This upright carries one side of a tilting table top and slides in a sleeve to set the height. 40,000 a year.

Datum: the tilt pivot, with the top at its lowest. All cross holes run left to right.

- **Sleeve:** 31 mm wide by 26 mm deep inside, from 94 to 233 mm below the pivot. It must guide you fully at every height.
- **Height:** a 6 mm pin through sleeve and post, 118 mm below the pivot; four settings, 50 mm apart. The post must be able to shift about 0.5 mm on the pin.
- **Tilt plate, 3 mm thick, on the outer side:** turns on an M8 shank at the pivot, is locked by an M8 bolt 77 mm below it, and is stopped by a 6 mm spring pin 50 mm below it. The lock bolt needs a thread at the inner side.

Loads: 735 N down with 187 N·m fore and aft, or 1,720 N down alone. The sliding faces will be scraped.

A 30 x 25 mm tube fits the sleeve with 0.5 mm a side. The wall is set by the pivot hole. The moment gives 187/0.077 = 2.43 kN there, or 2.54 kN with the 735 N. The 3 mm plate overhangs the post, so the near wall takes 2.77 kN: 2,770/(8 × 2) = 173 MPa. At 1.5 mm it would be about 229 MPa, practically yield for S235. Bending in the 2 mm tube is about 130 MPa.

The post is 425 mm long. At the highest setting it still reaches 31 mm below the sleeve.

Pivot and lock holes are 8.1 mm, close on the plain shanks so that the top does not rock. The four height holes are 7 mm, for the shift asked, and start 118.5 mm down, because the post hangs on the pin. A 10.5 mm hole in the inner wall seats an M8 weld nut, since a 2 mm wall is too thin to thread.

It is sawn, drilled and reamed in a jig, and zinc plated after welding; paint would scrape off in the sleeve.

CAD program (CadQuery, mm):

```python
"""Post. Stands on z = 0, with the tilt pivot at z = 414; +X is the outer side.
PIVOT_Z, PIN_Z and POST_Z are heights above the floor, with the top at its lowest."""

import cadquery as cq

TUBE_W, TUBE_D, TUBE_R = 30, 25, 2.5
POST_WALL = 2
FIT_HOLE = 8.1
WELD_NUT_HOLE = 10.5
PIVOT_Z = 715
INDEX_R = 77
STOP_R = 50
STOP_D = 6
POST_L, POST_HEAD = 425, 11
HEIGHT_STEP, HEIGHTS = 50, 4
PIN_Z = 597
PIN_D = 6
PIN_HOLE = 7  # wide enough for the pinned post to reach the sleeve's rear wall
POST_Z = PIVOT_Z + POST_HEAD - POST_L
PIN_PLAY = (PIN_HOLE - PIN_D) / 2  # the post hangs on the pin, and the pin lies in the sleeve
POST_HOLES = [(PIVOT_Z - POST_Z - drop, size) for drop, size in ((0, FIT_HOLE), (STOP_R, STOP_D), (INDEX_R, FIT_HOLE))]
POST_HOLES += [(PIN_Z - PIN_PLAY - POST_Z - k * HEIGHT_STEP, PIN_HOLE) for k in range(HEIGHTS)]
length = POST_L
holes = POST_HOLES
w = TUBE_W
d = TUBE_D
wall = POST_WALL
r = TUBE_R

bore = (
    cq.Workplane("XY")
    .box(w - 2 * wall, d - 2 * wall, length, centered=(True, True, False))
    .edges("|Z")
    .fillet(r - wall)
)
part = (
    cq.Workplane("XY")
    .box(w, d, length, centered=(True, True, False))
    .edges("|Z")
    .fillet(r)
    .cut(bore)
)

# holes through both walls
for z, size in holes:
    part = part.cut(cq.Workplane("YZ", origin=(0, 0, z)).circle(size / 2).extrude(w, both=True))

# weld nut hole, through the -X wall only
part = part.cut(
    cq.Workplane("YZ", origin=(0, 0, PIVOT_Z - POST_Z - INDEX_R)).circle(WELD_NUT_HOLE / 2).extrude(-w)
)

result = part
```
